Sixteen countersunk M3 screws sit round each large seam of a robot arm. This part covers them, and must come off and go back by hand at service, without glue. An arm has five such seams, which makes 5,000 a year.

Its seat is an aluminium cylinder, Ø113.6 and 8.2 mm wide, with the screw heads flush in it. A bright shoulder of Ø116 borders one side. On some seams a Ø117 housing turns on the other side, 0.3 mm away, so the part may not creep sideways or widen.

The seat can reach 55 °C; the arm is assembled at 20 °C. Expect oil, dust and wiping hands. Our moulder holds ±0.7 mm on a diameter of this size.

Only stretch can hold this part, so it is a plain hoop of NBR, which stands oil, compression moulded.

The bore decides whether it stays on. At 55 °C the rubber outgrows the aluminium by about 113.6 × 0.00015 × 35 = 0.6 mm, and the moulding may be 0.7 mm too large. A bore 1.25 % under the seat, Ø112.2, gives 1.4 mm of stretch, which covers both with 0.1 mm to spare.

That is too little, since NBR stands oil but swells in it. A swelling of 3 % in volume makes the hoop 1 % longer, which is 1.1 mm on the diameter. Warm and oily, such a hoop is then 0.3 mm too large for its seat, and the largest moulding 1.0 mm, so it can creep against the turning housing. The bore is therefore moulded 4 % under the seat, at Ø109.1. The largest moulding then has 3.8 mm of stretch. Less 1.1 mm for a set of 30 %, 0.6 mm for heat and 1.1 mm for oil, 1.0 mm is left. Set and swelling are assumed values, so the first ones must be checked warm and oily after some weeks.

The hoop is moulded 8.2 mm wide, as wide as its seat, and stretching narrows it to 8.0 mm. Its outside is moulded at Ø112.9, which makes it 1.9 mm thick. Stretched on, it stands about 0.7 mm over the bright shoulder, roughly level with the housing beside it.

CAD program (CadQuery, mm):

```python
"""Large band. Rubber, stretched over the seam screws. Drawn as it is moulded: fitted, its bore widens to the seat, and it stands 0.7 over the bright edge"""

import cadquery as cq

seam_r = 58
band, band_thickness = 8.2, 1.2
band_stretch = 0.04  # a band's bore is moulded so much under its seat, to cover heat, oil and set
band_wall = 1.9  # a band's thickness as moulded; it stands out of its seat

band_r = seam_r - band_thickness

bore_r = band_r * (1 - band_stretch)

hoop = cq.Workplane("XY").circle(bore_r + band_wall).circle(bore_r).extrude(band)

result = hoop
```
